- Keeps gear grease out of the motor inside a sealed robot joint.
- Datum: the motor-side end face of the ring gear. Distances run towards the motor.
- The housing's 86 mm bore continues for 4.7 mm, then opens to 94 mm.
- A carrier plate, 61 mm across, turns with the gears and ends at 3.2 mm.
- The motor's disc, 93 mm across, spins at up to about 1,430 rpm and starts at 5.3 mm.
- A 15 mm shaft nose joins the disc to the gears on the axis.
- It carries no load but the grease thrown against it. The windings next to it may reach 110 °C.
- 300 a year.

Only 2.1 mm lies between the carrier plate and the spinning disc, so the wall must be thin, flat and accurately placed. I make it 1 mm thick, which leaves 0.5 mm to the carrier and 0.6 mm to the disc.

A flat washer of that thickness would have almost no edge to hold it. The shield is therefore a shallow cup. Its rim is 1.5 mm thick and 4.7 mm long, and butts against the ring gear, which sets the wall's position without a gauge. The outside is 85.94 mm, a bonding fit in the 86 mm bore.

The centre hole is 15.4 mm. Its 0.2 mm gap round the shaft holds back grease without a rubbing seal, which would cost torque at motor speed.

Turned 6061 stays flat beside a hot winding, where a thin plastic wall could warp into the disc.

The model, in FreeCAD:

```python
"""Grease shield. The ring gear's motor-side end face is at z = RING_Z, and z rises from the motor towards the gears."""

import FreeCAD as App
import Part
from FreeCAD import Vector

BOND = 0.06
HUB_NOSE = 15
RING_D = 86
RING_Z = 36
GREASE_Z, GREASE_T, GREASE_GAP = 31.3, 1, 0.2  # the wall between motor and gears
CHAMFER = 0.3


def turn(profile):
    """A solid turned about the z axis from the points (r, z) of its profile."""
    points = [Vector(r, 0, z) for r, z in profile]
    face = Part.Face(Part.makePolygon(points + points[:1]))
    return face.revolve(Vector(0, 0, 0), Vector(0, 0, 1), 360)


GREASE_SHIELD = [(HUB_NOSE / 2 + GREASE_GAP, GREASE_Z), ((RING_D - BOND) / 2, GREASE_Z),
                 ((RING_D - BOND) / 2, RING_Z - CHAMFER), ((RING_D - BOND) / 2 - CHAMFER, RING_Z), (RING_D / 2 - 1.5, RING_Z),
                 (RING_D / 2 - 1.5, GREASE_Z + GREASE_T), (HUB_NOSE / 2 + GREASE_GAP, GREASE_Z + GREASE_T)]

shield = turn(GREASE_SHIELD)

result = shield
Part.show(result)
```
